Design the cover over the nose of a small outdoor drone; 50,000 a year. It shelters a satellite receiver that must see the sky through it, and carries that receiver. Datum: x from the centreline, y rearward, z up from the flat deck on which the cover sits.

The deck's edge runs from x = ±17.3, y = -109 by ±32, -95.5 to ±32.6, -41.9; the cover ends at y = -6.5 against the battery. Deck holes for 2 mm screws, driven from below, lie at ±18.5, -58 and ±9.5, -40. Lips 0.9 high stand at x = ±29.2 to 30.4. The receiver's 26 mm square board has its top at z = 3.4, centre y = -60, with 1.7 mm screws at (11, 10.8) and (-11, -10.8) from there; its 18 mm antenna reaches z = 7.4. A hinge bar 10.7 wide, with round ends at ±27, -28, lies across the deck up to z = 2.5, its screws up to 4.2 and the pins in its ends up to 3.4; its ends reach down to z = -2.65, and arms swing below z = -3.05 under them. The battery's back is 10.5 high at x = ±13.3. A recess in it, 14.4 wide with its floor at z = 7.95, runs to y = 2.2 for an overlap. The battery slides back 9.5 before it lifts.

The receiver has to see through the cover, so metal is out. PC-ABS is tough, takes paint and moulds the whole shape with its bosses in one shot.

The wall is 1.5 mm, with inside corners rounded by half of that. The shoulders lean 6°, so the shell leaves the mould easily. Over the antenna the roof is relieved to stay 0.5 mm clear of the ceramic. Four bosses take the deck's screws from below and leave no heads on top; two more hold the receiver's board.

At the hinges the inside is cut back to 0.95 mm of wall round the 10.7 mm ends. A short skirt beside them reaches down to 0.2 mm above the swinging arms and closes the gap.

A tab 14 mm wide laps the battery's front edge. It ends at y = 2. The battery's front starts at -6.5 and slides to 3, so it clears the tab by 1 mm before it lifts.

The model, in CadQuery:

```python
"""Top cover. The deck on which it sits lies at z = 65; x runs to the left."""

from math import atan2, hypot, radians, tan
import cadquery as cq

WALL = 1.5
DRAFT = 0.7
INSIDE_R = WALL / 2
BODY_SCREW = 2
ARM_SCREW = 1.7
PILOT = 0.84  # cored hole for such a screw, as a share of its diameter
HINGE_X, HINGE_Y = 27, -28  # one pin a side carries both arms
BELLY_SEAM = 32.5
SEAM_Z = 65
NOSE_Y = -109
NOSE_CORNERS = [(17.3, NOSE_Y), (32, -95.5)]
CHEEK_END = (32.6, -41.9)
COVER_PLAN = [*NOSE_CORNERS, CHEEK_END, (34, -25.3), (22.4, -13), (22.4, -6.5)]
SHOULDER_LEAN = 6
BACK = [(-111, 17.2, 66.2, 0.24), (-95, 17.1, 70.6, 0.28), (-78, 16.9, 73.8, 0.38), (-60, 16.2, 75.1, 0.38), (-35, 14.7, 75.4, 0.32),
        (-7, 13.3, 75.5, 0.32), (20, 12.4, 75.6, 0.34), (50, 11.4, 75.2, 0.33), (78, 10.6, 74.1, 0.3), (106, 10, 72.2, 0.26)]
BACK_DISH, RIDGE_WIDTH = 0.6, 3.5  # the back lies lower between its ridges
TAB_WIDTH, TAB_END, TAB_Z = 14, 2, 73.2  # the cover's tab lies over the battery
SEAM_LINE = 0.25
COVER_SCREWS = [(18.5, -58), (9.5, -40)]  # both ahead of the circuit board under the deck, where a driver reaches them
HINGE_Z = 50.25  # middle of the two arms on their pin
CAM_FACE = 11.7  # from there to the top of the upper arm
FOLLOWER_D = 8.4
BRIDGE_Z = (SEAM_Z + 0.1, 67.5)
BRIDGE_EYE = 1.1
REAR_KNUCKLE_TOP = HINGE_Z + CAM_FACE
GPS_Y, GPS_Z, GPS_BOARD, GPS_SCREWS = -60, 67.4, (26, 26, 1), [(11, 10.8), (-11, -10.8)]
GPS_PATCH, PATCH_ROOM, RELIEF_LEAN = (18, 4), 0.5, 72  # the ceramic's side and height; the cover's roof is relieved to stand so far clear of it


def both(half):
    """A whole outline, or all places, from the left half."""
    return [*half, *[(-p[0], *p[1:]) for p in reversed(half)]]


def all_round(leans):
    """Leans for both(half), from those of the front, the left sides in turn, and the back."""
    return [*leans[1:], *reversed(leans[:-1])]


def oblong(x0, x1, y0, y1):
    return [(x0, y0), (x1, y0), (x1, y1), (x0, y1)]


def inset(points, by):
    """The outline with each side moved inward by its own distance, or all by one."""
    count, corners = len(points), [cq.Vector(x, y, 0) for x, y in points]
    by = by if isinstance(by, list) else [by] * count
    turn = 1 if sum(corners[k - 1].cross(corners[k]).z for k in range(count)) > 0 else -1
    ways = [(corners[(k + 1) % count] - corners[k]).normalized() for k in range(count)]
    moved = []
    for k in range(count):
        bend = turn * ways[k - 1].cross(ways[k]).z
        corner = corners[k] + (ways[k] * by[k - 1] - ways[k - 1] * by[k]) * (1 / bend)
        moved.append((corner.x, corner.y))
    return moved


def leaned(points, height, lean):
    """The outline that its sides reach after leaning inward over a height."""
    return inset(points, [abs(height) * tan(radians(a)) for a in (lean if isinstance(lean, list) else [lean] * len(points))])


def pad(points, z0, z1, lean=DRAFT):
    """An outline at z0, drawn to z1; its sides lean inward on the way."""
    far = leaned(points, z1 - z0, lean)
    a, b = [[cq.Vector(x, y, z) for x, y in ring] for ring, z in ((points, z0), (far, z1))]
    facets = [a, b, *[(a[k - 1], a[k], b[k], b[k - 1]) for k in range(len(a))]]
    faces = [cq.Face.makeFromWires(cq.Wire.makePolygon(facet, close=True)) for facet in facets]
    return cq.Workplane(obj=cq.Solid.makeSolid(cq.Shell.makeShell(faces)))


def boss(at, d, z0, z1, lean=DRAFT):
    """A round boss or hole, d across at z0, narrowing toward z1."""
    height = z1 - z0
    return cq.Workplane(obj=cq.Solid.makeCone(d / 2, d / 2 - height * tan(radians(lean)), height, cq.Vector(*at, z0)))


def pilot(at, screw, z0, z1):
    """The cored hole for a thread-forming screw."""
    return boss(at, PILOT * screw + 0.02, z0, z1, 0.5)


def under_back(drop=0):
    """All that lies under the ridged back, lowered by drop."""
    # middle of the arc that rises from the dish to a ridge
    half_chord = hypot(RIDGE_WIDTH, BACK_DISH) / 2
    rise = half_chord * tan(atan2(BACK_DISH, RIDGE_WIDTH) / 2)
    sections = []
    for y, x, z, fall in BACK:
        z, foot, edge = z - drop, x - RIDGE_WIDTH, 38
        dish, eaves = z - BACK_DISH, z - fall * (edge - x)
        section = (
            cq.Workplane("XZ", origin=(0, y, 0))
            .moveTo(-foot, dish)
            .lineTo(foot, dish)
            .threePointArc((foot + half_chord, dish + rise), (x, z))
            .lineTo(edge, eaves)
            .lineTo(edge, BELLY_SEAM)
            .lineTo(-edge, BELLY_SEAM)
            .lineTo(-edge, eaves)
            .lineTo(-x, z)
            .threePointArc((-foot - half_chord, dish + rise), (-foot, dish))
            .close()
        )
        sections.append(section.val())
    return cq.Workplane(obj=cq.Solid.makeLoft(sections))


plan = both(COVER_PLAN)
leans = all_round([1, 2, SHOULDER_LEAN, SHOULDER_LEAN, 2, SHOULDER_LEAN, DRAFT])

tab_height = 78 - TAB_Z
tab_draft = tab_height * tan(radians(DRAFT))
tab_length = TAB_END + 12
tab_foot = cq.Sketch().rect(TAB_WIDTH, tab_length).vertices().fillet(3)
tab_top = cq.Sketch().rect(TAB_WIDTH - 2 * tab_draft, tab_length - 2 * tab_draft).vertices().fillet(3 - tab_draft)
tab = (
    cq.Workplane("XY", origin=(0, TAB_END - tab_length / 2, TAB_Z))
    .placeSketch(tab_foot, tab_top.moved(cq.Location(cq.Vector(0, 0, tab_height))))
    .loft(ruled=True)
)

cover = pad(plan, SEAM_Z, 78, leans).union(tab).intersect(under_back())


def rounded(edge):
    """Whether an edge of the room lies round its ceiling or up one of its two rear corners."""
    middle = edge.Center()
    lowest = min(edge.startPoint().z, edge.endPoint().z)
    round_ceiling = lowest > SEAM_Z - WALL / 2 and edge.Length() < 60  # the ridges are longer
    return middle.z > SEAM_Z and (round_ceiling or middle.y > -10)


room = (
    pad(leaned(inset(plan, WALL), WALL, [-lean for lean in leans]), SEAM_Z - WALL, 78, leans)
    .intersect(under_back(WALL))
    .edges()
    .filter(rounded)
    .fillet(INSIDE_R)
)
cover = cover.cut(room)

half, ceiling = GPS_PATCH[0] / 2 + PATCH_ROOM, GPS_Z + GPS_BOARD[2] + GPS_PATCH[1] + PATCH_ROOM
cover = cover.cut(pad(oblong(-half, half, GPS_Y - half, GPS_Y + half), ceiling, ceiling - 2 * PATCH_ROOM, -RELIEF_LEAN))  # relief over the GPS patch

inner = pad(oblong(-TAB_WIDTH / 2, TAB_WIDTH / 2, -7.5, -6.45), TAB_Z, SEAM_Z)  # root of the tab
for at in both(COVER_SCREWS):
    inner = inner.union(boss(at, 4.4, SEAM_Z, 76, -DRAFT))
for x, y in GPS_SCREWS:
    inner = inner.union(boss((x, GPS_Y + y), 3.6, GPS_Z + GPS_BOARD[2], 76, -DRAFT))
cover = cover.union(inner.intersect(under_back(WALL / 2)))

(x0, y0), (x1, y1) = COVER_PLAN[2:4]
for s in (1, -1):
    cheek = [(s * x, y) for x, y in ((x0, y0 + 0.4), (x1, y1), (x1 - WALL, y1), (x0 - WALL, y0 + 0.4))]
    cover = cover.union(pad(cheek, SEAM_Z, REAR_KNUCKLE_TOP + 0.2))
    cover = cover.cut(boss((s * HINGE_X, HINGE_Y), FOLLOWER_D + 2 * BRIDGE_EYE + 0.5, REAR_KNUCKLE_TOP, BRIDGE_Z[1] + 0.3, 0.5))  # room for the hinge bridge

_, x, z, _ = BACK[5]
cover = cover.cut(pad(oblong(RIDGE_WIDTH - x, x - RIDGE_WIDTH, COVER_PLAN[-1][1] - SEAM_LINE, COVER_PLAN[-1][1]), z - BACK_DISH - SEAM_LINE, z, -20))

for at in both(COVER_SCREWS):
    cover = cover.cut(pilot(at, BODY_SCREW, SEAM_Z, SEAM_Z + 6))
for x, y in GPS_SCREWS:
    cover = cover.cut(pilot((x, GPS_Y + y), ARM_SCREW, GPS_Z + GPS_BOARD[2], GPS_Z + 5))

result = cover
```
